In a rodless air cylinder a carriage's neck runs through a slot sealed by two bands, and at each end of the neck this part must part them ahead of it and let them close behind, at up to 0.5 m/s, in unoiled air and from -20 to +80 °C. Measured from the axis of two 3.6 mm pegs that hold it, one from each side, the neck's end is 6 mm outward, with a slot 6 mm high that runs in to a round end about that axis, between strips 4.4 mm apart; the neck's top is 6.7 mm above and its underside 12.3 mm below. The steel band's underside must pass 7.1 mm above and the polymer band's crest 12.8 mm below, then close in at 10° and 18° from about 14 mm outward, bent no tighter than 80 and 40 mm; the barrel's throat is 5.5 mm wide, the polymer band's tension is an estimated 30 N, and we need 2,000 a year.

Both bands slide over this part without oil, so it is acetal, which runs dry on steel and on polymer. At 2,000 a year its curved outline is best moulded.

- **Wedge:** 19.8 mm high at the back, it stands 0.35 mm above the neck and 0.45 mm below it, so the bands ride on plastic and not on the neck's metal. Its faces turn through 80 and 40 mm radii into the 10° and 18° slopes. The tip, 40 mm from the pegs, is rounded.
- **Width:** 4.7 mm leaves 0.4 mm a side in the throat.
- **Tang:** 5.85 mm high and 4.3 mm thick, it fills the neck's slot and stops the wedge tipping. The pegs enter its 3.8 mm hole from both sides, so no screw is needed.
- **Window:** the wedge is open inside a 3 mm rim, which avoids a thick lump that would sink. The taut band presses on the knee with about 2 × 30 × sin 9° = 9 N; the force to pull it out of the slot is to be tested.

The mould parts on the middle plane, with draft to both sides.

CAD program (CadQuery, mm):

```python
"""Band ramp. A wedge that parts the two bands. Its tang lies in the neck's end, on the pegs of both side strips.
x runs outward from the neck's middle and y upward; the pegs' axis is at x = 42, y = 0."""

from math import radians, sqrt, tan
import cadquery as cq

BORE = 50
SIDE = 83
AXIS_Z = 50
SLOT_W, THROAT_W = 8.6, 5.5  # the side strips run in the slot; the inner band snaps through its throat
BAND_T = 0.3
OUTER_Z = SIDE - BAND_T
INNER_W = 14
INNER_TOP = 78.5
INNER_Z = AXIS_Z + sqrt(BORE**2 - INNER_W**2) / 2  # where its edges meet the bore
KNEE_X = 56  # the bands' elastic bows, which travel with the carriage
LIFT, OUTER_SLOPE, OUTER_R = 5.2, 10, 80
DIP, INNER_SLOPE, INNER_R = 10.5, 18, 40
NECK_L = 96
SIDE_STRIP_Z, SIDE_STRIP_T, SIDE_GROOVE_W = 80.8, 1.95, 6
SIDE_STRIP_W = SIDE_GROOVE_W - 0.15
WEB_T = SLOT_W - 2 * SIDE_STRIP_T - 0.3  # the neck between its grooves; it leaves 0.3 of play in the slot
PEG_X = NECK_L / 2 - SIDE_GROOVE_W
PEG_D = 3.6
RAMP_W, RAMP_BACK, RAMP_TIP, RAMP_WALL = THROAT_W - 0.8, NECK_L / 2 + 0.3, 82, 3

top, bottom = OUTER_Z + LIFT - SIDE_STRIP_Z - 0.05, INNER_TOP - DIP - SIDE_STRIP_Z + 0.05
knee = KNEE_X - (INNER_TOP - INNER_Z) * tan(radians(INNER_SLOPE / 2))  # of the inner band's crest
fall, rise = (RAMP_TIP - KNEE_X) * tan(radians(OUTER_SLOPE)), (RAMP_TIP - knee) * tan(radians(INNER_SLOPE))

tang = (
    cq.Workplane("XY")
    .moveTo(RAMP_BACK + 1, SIDE_STRIP_W / 2)
    .lineTo(PEG_X, SIDE_STRIP_W / 2)
    .threePointArc((PEG_X - SIDE_STRIP_W / 2, 0), (PEG_X, -SIDE_STRIP_W / 2))
    .lineTo(RAMP_BACK + 1, -SIDE_STRIP_W / 2)
    .close()
    .extrude(WEB_T / 2 - 0.05, taper=0.5)
)

wedge = (
    cq.Sketch()
    .polygon([
        (RAMP_BACK, top), (RAMP_BACK, bottom), (knee, bottom),
        (RAMP_TIP, bottom + rise), (RAMP_TIP, top - fall), (KNEE_X, top), (RAMP_BACK, top),
    ])
    .vertices(cq.selectors.NearestToPointSelector((KNEE_X, top, 0)))
    .fillet(OUTER_R)
    .reset()
    .vertices(cq.selectors.NearestToPointSelector((knee, bottom, 0)))
    .fillet(INNER_R)
    .reset()
    .faces()
    .val()
    .outerWire()
)
side = cq.Sketch().face(wedge).vertices(">X").fillet(RAMP_WALL).reset()
ramp = cq.Workplane("XY").placeSketch(side).extrude(RAMP_W / 2, taper=0.5).union(tang)

# the window and the peg's hole narrow towards the middle plane
window = (
    cq.Sketch()
    .face(wedge.offset2D(-RAMP_WALL)[0])
    .vertices("<X or >X")
    .fillet(1)
    .reset()
    .push([(PEG_X, 0)])
    .circle(PEG_D / 2 + 0.1)
    .reset()
)
cutter = (
    cq.Workplane("XY", origin=(0, 0, -RAMP_W / 2))
    .placeSketch(window)
    .extrude(RAMP_W / 2, taper=1)
    .mirror("XY")
)

result = ramp.cut(cutter).mirror("XY", union=True)
```
